A sheet guard stands well clear of a machine's side plate, with chains running in between. This part holds the guard at its distance.

From the plate's face to the back of the guard is 123.5 mm. The plate is 20 mm thick and has an M6 thread right through. The guard is 2.5 mm sheet with a 5.5 mm hole, and an M5 x 12 button screw comes in from the front. The guard is taken off often for the chains, and the part must stay in the plate when its screw is undone.

Each one carries about 10 N of guard, and a knock of 100 N sideways at the guard. Oil and wood dust are about. 18 a year.

The knock makes 100 x 0.1235 = 12.4 N m at the plate. A thin stud alone would not take that in bending, so the shoulder must stay pressed on the plate. With 13 mm hexagon bar, 3 kN of preload keeps the shoulder from tipping over its edge up to 3000 x 6.5 mm = 19.5 N m. It is closed all round only up to 3000 x 1.87 mm = 5.6 N m, where 1.87 mm is the section modulus of the shoulder's face, 220 mm3, over its area, 118 mm2. So the knock opens a fine gap on one side for a moment, while the other side stays pressed and carries it. In the 4.6 mm neck behind the thread the preload makes 180 MPa, and the gap adds some bending to that.

The neck, 1.5 mm long, lets the shoulder seat flat. The stud is M6 x 10. The other end has an M5 thread 12 mm deep, and the screw reaches 9.5 mm into it. The hexagon gives a spanner hold, so the stud can be set tighter than the guard's screw and stays put. Free-cutting steel suits a part that is all turning and threads; zinc keeps off rust.

The part in OpenSCAD (millimetres):

```openscad
// Station standoff.

$fn = 96;

PITCH = 0.8;  // ISO coarse thread, M5
CHEEK_Y = 36;
GUARD_T = 2.5;
STATION_GUARD_Y = -90;
STANDOFF_AF = 13;
STUD_D = 6;
STUD_L = 10;
STUD_RELIEF = [4.6, 1.5];  // diameter, length
THREAD_D = 5;
THREAD_L = 12;
eps = 0.01;

length = CHEEK_Y - STATION_GUARD_Y - GUARD_T;

module hexagon(across, height) {
    cylinder(r = across / 2 / cos(30), h = height, $fn = 6);
}

// The stud hangs below z = 0, with a chamfered end and a relief at the shoulder.
module stud() {
    r = STUD_D / 2;
    neck = STUD_RELIEF[0];
    relief = STUD_RELIEF[1];
    rotate_extrude()
        polygon([
            [0, -STUD_L], [r - 1, -STUD_L], [r, 1 - STUD_L], [r, -relief],
            [neck / 2, -relief], [neck / 2, eps], [0, eps]
        ]);
}

// Blind thread, down from z = 0: the tap drill runs three pitches on, and ends in its point.
module tap_blind(d, depth, pitch) {
    core = (d - pitch) / 2;
    full = depth + 3 * pitch;
    rotate_extrude()
        polygon([
            [0, eps], [0, -full - 0.6 * core], [core, -full],
            [core, -depth], [d / 2, -depth], [d / 2, eps]
        ]);
}

difference() {
    union() {
        hexagon(STANDOFF_AF, length);
        stud();
    }
    translate([0, 0, length])
        tap_blind(THREAD_D, THREAD_L, PITCH);
}
```
